- One sheet of the core that carries the magnets in a ten-pole servo rotor, 30 mm long.
- Datum: shaft axis, keyway on +x.
- Shaft: knurled seat 10.05 mm across, with a keyway 2 mm wide whose flat floor is 4.2 mm from the axis. The core is pressed on and must point one way.
- Magnets: ten, evenly spaced, one centred on +x. Each is 4.3 mm wide and 2.3 mm thick, flat underneath, with its crown at radius 10.05. They are bonded with a 0.05 mm glue line.
- The magnets must be spaced and driven by more than glue.
- Load: 0.95 N m at peak; 6,000 rpm.
- Quantity: 300,000 sheets a year.

A solid core would need ten flats milled on every rotor. A die cuts all ten, with the key, in each sheet, and 300,000 sheets a year pay for it. The strip is 0.5 mm M400-50A with bonding varnish, so the stack bakes into one piece and limits eddy currents.

A magnet's flat lies at radius 10.05 - 2.3 = 7.75 mm. The seat is therefore at 7.7 mm, which leaves the glue line. Seats are 4.4 mm wide for the same 0.05 mm on each side.

The outside is 17 mm. Between neighbouring seats this leaves ribs about 0.5 mm high that space the magnets and push on their sides. At peak torque each magnet takes only about 0.095 / 0.0083 = 11 N over its whole length.

The 10 mm bore is 0.05 mm tight on the knurl. Its tab is 1.94 mm wide, so it enters the keyway with 0.06 mm of play, and ends 0.1 mm above the floor.

CAD program (FreeCAD, mm):

```python
"""Rotor lamination."""

import FreeCAD as App
import Part
from FreeCAD import Vector

SHEET_T = 0.5
POLES, ROTOR_CORE_D, ROTOR_BORE, MAGNET_SEAT_R = 10, 17, 10, 7.7
MAGNET_D = 20.1
MAGNET_W = 4.3
GLUE_T = 0.05
SHAFT_KEYWAY_W = 2
KEY_PLAY = 0.06
CORE_KEYWAY_R = 4.2


def keyed_bore(d, keyway_r):
    """A bore with a tab on +X that fits the shaft's keyway."""
    tab_w = SHAFT_KEYWAY_W - KEY_PLAY
    tab = Part.makeBox(d, tab_w, SHEET_T, Vector(keyway_r + 0.1, -tab_w / 2, 0))
    return Part.makeCylinder(d / 2, SHEET_T).cut(tab)


def seated_disc(outside, glue):
    """A disc with a flat seat for each magnet, and that much room for glue; the ribs between the seats space and drive the magnets."""
    seat_w = MAGNET_W + 2 * glue
    seat = Part.makeBox(MAGNET_D, seat_w, SHEET_T, Vector(MAGNET_SEAT_R + GLUE_T - glue, -seat_w / 2, 0))
    seats = [seat.rotated(Vector(0, 0, 0), Vector(0, 0, 1), i * 360 / POLES) for i in range(POLES)]
    return Part.makeCylinder(outside / 2, SHEET_T).cut(seats)


lamination = seated_disc(ROTOR_CORE_D, GLUE_T).cut(keyed_bore(ROTOR_BORE, CORE_KEYWAY_R))

result = lamination
Part.show(result)
```
